Closes the back of a bench robot's base and carries its connectors. Datum: base centre line (y, positive to the left seen from behind), bench (z), rear face of the posts (x, forwards).

- Posts: y ±108 to ±130, bare steel round the screws; M3 threads at y ±119, z 14 and 96. The panel must earth through them.
- Deck sheets rest at z 110.8; M4 fixings at x 6.5, y 0 and ±82.
- Fan, 60 mm: centre (79, 42), holes on a 50 mm square; its lead passes inside.
- C14 inlet: (−66, 80), body 27.1 x 19.6, screws 40 apart.
- Cable socket: (17, 38), body 31.6 x 10.6, screws 40 apart, plug screws 51 apart.
- D-sub 37: (−64, 34), screws 63.5 apart; the plug's shell enters the panel.
- Carriage legs, y ±18 to ±21, cross deck level and come back to x 13.5, or 10.5 in a crash.
- 400 a year.

This panel has to hold connectors, carry the deck's rear edge and conduct to the posts. Zinc-plated 1.5 mm DC01 does all three: the plating conducts under the screws, where paint would insulate. At 400 a year the laser cuts every opening in one pass.

The top edge folds inwards into a 15 mm flange at z 110.8. It takes three clinch nuts for the deck, and its bend runs unbroken from end to end, which stiffens the panel. The flange is 214 mm long and fits between the posts; the flat ears beside it reach over them to the screws.

The flange's edge lies at x 13.5, in the way of the legs during a crash. Two notches, 6 mm wide and 3.5 mm deep, take it back to x 10 there.

The nuts set the flange's width: an M4 clinch nut needs 6.9 mm from its centre to the sheet's edge. A 14 mm flange would leave 6 mm, so the edge would bulge and the nut hold less well; 15 mm gives 7 mm.

The fan gets a 57 mm opening, which leaves nearly 5 mm of sheet to its clinch-nut holes. The D-sub opening is 57.5 x 11.4 mm, so that the plug's shell can enter.

The part in CadQuery (millimetres):

```python
"""Rear panel."""

import cadquery as cq

COVER_T = 1.2
PANEL_T = 1.5
PANEL_R = 1.0
CLEAR = {3: 3.4, 4: 4.5, 5: 5.5}
CLINCH_HOLE = {3: 4.2, 4: 5.4, 6: 8.7}
HALF_W = 130
DECK = 112
PAN_Z = 8
SKIRT_Z = PAN_Z - COVER_T
STRIP_HALF, DECK_SLOT = 17.5, 4.5
DECK_SCREW_X, DECK_SCREW_Y = (6.5, 280.5), 82
PANEL_TOP, PANEL_FLANGE = DECK - COVER_T, 15  # leaves 7 mm from the deck's nuts to the edge; M4 clinch nuts need 6.9
LEG_NOTCH_W, LEG_NOTCH_DEPTH = 6, 3.5  # in the flange's edge, for the carriage's legs in a crash
POST_W = 22
POST_IN, POST_Y = HALF_W - POST_W, HALF_W - POST_W / 2
PANEL_SCREW_Z = (14, 96)
EAR_TOP = 108
FAN = (79, 42)
FAN_SIZE = 60
FAN_PITCH = 50
FAN_LEAD, FAN_LEAD_HOLE = (93, 87), 10
INLET, INLET_CUT, INLET_PITCH = (-66, 80), (27.5, 20), 40  # IEC 60320 C14
HEAD_SOCKET, HEAD_SOCKET_CUT, SOCKET_PITCH, PLUG_PITCH = (17, 38), (32, 11), 40, 51
IO_SOCKET, IO_CUT, IO_PITCH = (-64, 34), (57.5, 11.4), 63.5  # D-sub 37; the plug's shell enters the cut-out
FAN_HOLES = [(FAN[0] + a * FAN_PITCH / 2, FAN[1] + b * FAN_PITCH / 2) for a in (-1, 1) for b in (-1, 1)]


def pair(pitch, middle):
    return [(middle[0] + s * pitch / 2, middle[1]) for s in (-1, 1)]


DECK_NUTS = [(DECK_SCREW_X[0], k * DECK_SCREW_Y) for k in (-1, 0, 1)]
PANEL_SCREWS = [(s * POST_Y, z) for s in (-1, 1) for z in PANEL_SCREW_Z]
SOCKET_SCREWS = (
    pair(INLET_PITCH, INLET) + pair(SOCKET_PITCH, HEAD_SOCKET) + pair(PLUG_PITCH, HEAD_SOCKET) + pair(IO_PITCH, IO_SOCKET)
)

half = POST_IN - 1
edge = PANEL_FLANGE - PANEL_T
bend_z = PANEL_TOP - PANEL_T - PANEL_R

# The upright sheet
plate = (
    cq.Workplane("YZ", origin=(-PANEL_T, 0, 0))
    .moveTo(0, (SKIRT_Z + EAR_TOP) / 2)
    .rect(2 * HALF_W - 1, EAR_TOP - SKIRT_Z)
    .extrude(PANEL_T)
    .edges("|X")
    .fillet(2)
    .pushPoints(PANEL_SCREWS + SOCKET_SCREWS)
    .circle(CLEAR[3] / 2)
    .cutBlind(PANEL_T)
    .pushPoints([FAN])
    .circle((FAN_SIZE - 3) / 2)
    .cutBlind(PANEL_T)
    .pushPoints([FAN_LEAD])
    .circle(FAN_LEAD_HOLE / 2)
    .cutBlind(PANEL_T)
    .pushPoints(FAN_HOLES)
    .circle(CLINCH_HOLE[3] / 2)
    .cutBlind(PANEL_T)
)
for middle, size in ((INLET, INLET_CUT), (HEAD_SOCKET, HEAD_SOCKET_CUT), (IO_SOCKET, IO_CUT)):
    window = cq.Workplane("YZ", origin=(-PANEL_T, *middle)).rect(*size).extrude(PANEL_T).edges("|X").fillet(2)
    plate = plate.cut(window)

# The flange under the deck, with its bend
flange = (
    cq.Workplane("XZ")
    .moveTo(edge, PANEL_TOP)
    .lineTo(PANEL_R, PANEL_TOP)
    .tangentArcPoint((-PANEL_T, bend_z), relative=False)
    .lineTo(-PANEL_T, EAR_TOP)
    .lineTo(0, EAR_TOP)
    .lineTo(0, bend_z)
    .tangentArcPoint((PANEL_R, PANEL_TOP - PANEL_T), relative=False)
    .lineTo(edge, PANEL_TOP - PANEL_T)
    .close()
    .extrude(half, both=True)
)
flange_bottom = cq.Workplane("XY", origin=(0, 0, PANEL_TOP - PANEL_T))
leg_notches = (
    flange_bottom.pushPoints([(edge, side * (STRIP_HALF + DECK_SLOT / 2)) for side in (-1, 1)])
    .rect(2 * LEG_NOTCH_DEPTH, LEG_NOTCH_W)
    .extrude(PANEL_T)
    .edges("|Z")
    .fillet(1)
)
nut_holes = flange_bottom.pushPoints(DECK_NUTS).circle(CLINCH_HOLE[4] / 2).extrude(PANEL_T)

result = plate.union(flange.cut(leg_notches).cut(nut_holes))
```
